- Closes the filler of a 10 litre crop-spray tank and is opened by hand, often with wet gloves.
- Filler neck: outside thread M48 x 3, its rim 22 above the tank, with a flange 3 high at its foot. Above the flange is a run-out groove; the thread starts 7.5 above the tank.
- Gasket: a flat ring 48.6 outside and 2 thick, which lies on the rim. It should stay in this part when the tank is open.
- The tank must breathe as it empties. A snap-in valve is available for a 4 mm hole in a 3 mm wall.
- The tank's carrying handle ends 47 from the filler's axis; leave room for fingers between.
- Crop chemicals, sun, 0 to 40 °C, and no pressure beyond slopping liquid.
- 300 a year.

Acetal cuts cleanly, slides well on a plastic thread and stands most crop chemicals. Plain acetal chalks and turns brittle in the sun, so the bar must be a black, UV-stabilised grade. The part is round throughout, so it is turned from bar and needs no mould at 300 a year.

The cap is 58 mm across, which leaves 5 mm of wall outside the thread, a fair grip, and 18 mm to the handle. The outside is a plain cylinder; whether it turns easily in wet gloves is to be tested.

Inside, 15 mm of M48 x 3 thread gives five turns, of which nearly four engage the neck. Behind it a relief 49 mm across and 5 mm deep takes the gasket. The gasket is wider than the thread, so it stays in when the cap comes off. The cap is 20 mm deep inside. With the gasket squeezed by 0.3 mm, its mouth stops 0.7 mm above the neck's flange, so the gasket always seats first. The roof is 3 mm thick with a central 4 mm hole, as the valve requires.

CAD program (build123d, mm):

```python
"""Cap. The mouth is z = 0. A relief behind the thread holds the gasket."""

from build123d import *

FILLER_D = 48
CAP_D = 58
CAP_H = 23
CAP_TOP = 3
CAP_VENT = 4


def turned(*profile):
    """A solid of revolution about z from (radius, z) corners."""
    with BuildPart() as part:
        with BuildSketch(Plane.XZ):
            Polygon(*profile, align=None)
        revolve(axis=Axis.Z)
    return part.part


radius, thread, roof = CAP_D / 2, FILLER_D / 2, CAP_H - CAP_TOP

result = turned((thread, 0), (radius - 0.5, 0), (radius, 0.5), (radius, CAP_H - 1), (radius - 1, CAP_H), (CAP_VENT / 2, CAP_H), (CAP_VENT / 2, roof),
    (thread + 0.5, roof), (thread + 0.5, roof - 5), (thread, roof - 5))
```
